We need the table top for a two-player game table, under a sheet of glass. Measure from its centre.

It rests on side walls (y = ±242 to ±260) and end panels (outer faces x = ±290). Below the middle lies a monitor: case 500 x 296 mm, picture 477 x 268, 2 mm below the top's underside. The glass is 826 x 556 mm with 88 mm corners. Six clips grip glass and top together, their webs 2 mm outside the glass's edge; their 3 mm screws enter from below at (0, ±266) and (±398.4, ±209.7). Two steel angles are screwed on from below at y = ±220, x = ±80, ±215 and ±245.

Push-in edging covers the rim: head 2 mm thick, spine 1.6 x 9 mm. At each end the players must see their controls, which lie within y = ±157 and from x = 327 outward.

Up to 800 N may press on the glass's end, near one corner. Drinks get spilt. 200 a year.

The glass, clips and edging set the outline at 826 x 556 mm with 88 mm corners. I rout it from 18 mm MDF with the underside up, since every screw enters from below, and paint it. The blind pilots are 15 mm deep, so the face under the glass stays whole.

The window is 482 x 274 mm. From straight above, that shows the whole picture with 2.5 to 3 mm to spare, and covers the rim of the monitor's case. With upright ends, a seated player wouldn't see it all: the picture lies 20 mm below the top's upper face, and with the eye 450 mm above that face and 300 mm out from the window's end, the near end would hide 20 x 300 / 450 - 2.5 = 11 mm of it. So the window has a 45° bevel, 17 mm deep from the upper face. The 1 mm of upright edge that is left hides nothing: 3 x 300 / 450 = 2 mm, within the 2.5 mm to spare. Only the ends need the bevel, but a V-cutter can't stop square in the corners, so I run it round the whole window, with the board turned over. The bevel takes away the seat of the 6 mm foam seal, which lies round the window under the glass and keeps spilt drinks out. So I ask the seal's designer to move it out to the bevel's upper edge: 241 + 17 = 258 mm from the centre at the ends and 137 + 17 = 154 mm at the long sides, an opening of 516 x 308 mm with 20.5 mm corners.

Each notch runs in to x = 326 and is 324 mm wide. Its edging ends at 328, which covers 1 mm of the controls from straight above, but not from a player's seat. The notch leaves a horn at each corner that carries the glass. A 52 mm radius at the notch's root keeps the horn wide where it bends most: 800 x 78 / (138 x 18² / 6) = 8.4 MPa, under half of MDF's strength. The notch's outer corners have a 23 mm radius, so the edging can follow them. Its groove is 10 mm deep, and the clip pilots sit just inboard of it.

The part in FreeCAD (millimetres):

```python
"""Top."""

import math

import FreeCAD as App
import Part
from FreeCAD import Vector

T = 18
SMALL_R = 3.5  # inside corners
TRIM_T = 2
GROOVE_W, GROOVE_DEEP = 1.6, 10  # for 3/4 inch T-moulding
PILOT_D = 2.5
FINE_PILOT_D = 2
PILOT_DEEP = 15
SIDE_Y = 260
IN_Y = SIDE_Y - T
TOP_X, TOP_Y, TOP_R = 413, 278, 88
NOTCH_X, NOTCH_Y, NOTCH_R, LIP_R = 326, 162, 52, 23
WINDOW = (482, 274)
BEVEL = 17  # at 45 degrees round the window, so that seated players see the whole picture
CLIP_ANGLE = 15
CLIP_SCREW = 14
RAIL_SCREWS = (-245, -215, -80, 80, 215, 245)
RAIL_SCREW_IN = 22


def slab(thickness, inset=0):
    """The top's outline, drawn in by inset all round and extruded."""
    x, y = TOP_X - inset, TOP_Y - inset
    notch_x, notch_y = NOTCH_X - inset, NOTCH_Y + inset
    end = [(x, -y), (x, -notch_y), (notch_x, -notch_y), (notch_x, notch_y), (x, notch_y), (x, y)]
    points = [Vector(px, py, 0) for px, py in end + [(-px, -py) for px, py in end]]
    body = Part.Face(Part.makePolygon(points + points[:1])).extrude(Vector(0, 0, thickness))
    for cx, cy, radius in [
        (x, y, TOP_R - inset),
        (x, notch_y, LIP_R - inset),
        (notch_x, notch_y, NOTCH_R + inset),
    ]:
        corners = [
            e
            for e in body.Edges
            if abs(abs(e.CenterOfMass.x) - cx) < 0.1 and abs(abs(e.CenterOfMass.y) - cy) < 0.1
        ]
        body = body.makeFillet(radius, corners)
    return body


def drill(board, diameter, depth, points):
    """Drills blind holes into the worked face of a board."""
    drills = [Part.makeCylinder(diameter / 2, depth, Vector(x, y, T - depth)) for x, y in points]
    return board.cut(drills)


groove = Part.makeBox(
    2 * (TOP_X + 1), 2 * (TOP_Y + 1), GROOVE_W, Vector(-TOP_X - 1, -TOP_Y - 1, 0)
).cut(slab(GROOVE_W, GROOVE_DEEP))
groove.translate(Vector(0, 0, (T - GROOVE_W) / 2))

window = Part.makeBox(WINDOW[0], WINDOW[1], T, Vector(-WINDOW[0] / 2, -WINDOW[1] / 2, 0))
window = window.makeFillet(SMALL_R, [e for e in window.Edges if abs(e.CenterOfMass.z - T / 2) < 0.1])

# clip screws, set in from the trim's face
clip_r = TOP_R + TRIM_T - CLIP_SCREW
clip_x = TOP_X - TOP_R + clip_r * math.cos(math.radians(CLIP_ANGLE))
clip_y = TOP_Y - TOP_R + clip_r * math.sin(math.radians(CLIP_ANGLE))
CLIP_HOLES = [(0, i * (TOP_Y + TRIM_T - CLIP_SCREW)) for i in (-1, 1)]
CLIP_HOLES += [(i * clip_x, j * clip_y) for i in (-1, 1) for j in (-1, 1)]
RAIL_HOLES = [(x, i * (IN_Y - RAIL_SCREW_IN)) for i in (-1, 1) for x in RAIL_SCREWS]

top = slab(T).cut(groove).cut(window)
# the window's bevel is cut from the upper face, which lies at z = 0
window_edges = [
    e
    for e in top.Edges
    if abs(e.CenterOfMass.z) < 0.1
    and abs(e.CenterOfMass.x) < WINDOW[0] / 2 + 0.1
    and abs(e.CenterOfMass.y) < WINDOW[1] / 2 + 0.1
]
top = top.makeChamfer(BEVEL, window_edges)
top = drill(top, FINE_PILOT_D, PILOT_DEEP, CLIP_HOLES)
top = drill(top, PILOT_D, PILOT_DEEP, RAIL_HOLES)

result = top
Part.show(result)
```
